Guitarists hook a leather strap, whose buttonhole closes round about 8 mm, over a pin at each end of the body. The pin stands on a felt pad 1.5 mm thick and 12 mm across, held by one 3.5 x 35 countersunk wood screw with a 7 mm head, which needs at least 20 mm in the wood. A jerk on the strap brings 200 N from any side, sweat reaches it daily, and 1,000 a year are wanted.

The strap should sit low, because its pull tips the pin. The waist is therefore only 3.9 mm above the base: 200 N x (3.9 + 1.5) mm over the base's 6 mm radius puts 180 N into the screw.

The waist is 7.9 mm across to suit the buttonhole. Above it the pin flares to 12.2 mm, so the leather has to be worked over a lip of about 2 mm. The waist and rim are rounded, to spare the strap.

The pin is 11.5 mm high. With the felt, that leaves 22 mm of screw in the wood. A 3.8 mm bore clears the screw, and a countersink 7 mm wide takes its head flush, so nothing catches on clothes.

It is a plain round piece, turned from free-cutting brass and nickel plated against sweat.

CAD program (FreeCAD, mm):

```python
"""Strap pin."""

import FreeCAD as App
import Part
from FreeCAD import Vector

PIN_D = 12
PIN_WAIST = 7
PIN_H = 11.5
PIN_BORE = 3.8
PIN_SINK = 7

r, bore, sink = PIN_D / 2, PIN_BORE / 2, PIN_SINK / 2


def edges_at(shape, z):
    return [e for e in shape.Edges if all(abs(v.Z - z) < 1e-5 for v in e.Vertexes)]


points = [
    Vector(bore, 0, 0),
    Vector(r, 0, 0),
    Vector(r, 0, 1),
    Vector(PIN_WAIST / 2, 0, 3.5),
    Vector(r + 0.5, 0, PIN_H - 2),
    Vector(r - 2, 0, PIN_H),
    Vector(sink, 0, PIN_H),
    Vector(bore, 0, PIN_H - sink + bore),
]
profile = Part.Face(Part.makePolygon(points + points[:1]))
pin = profile.revolve(Vector(0, 0, 0), Vector(0, 0, 1), 360)

# waist
pin = pin.makeFillet(2, edges_at(pin, 3.5))
# rim of the head
pin = pin.makeFillet(1.5, edges_at(pin, PIN_H - 2))

result = pin
Part.show(result)
```
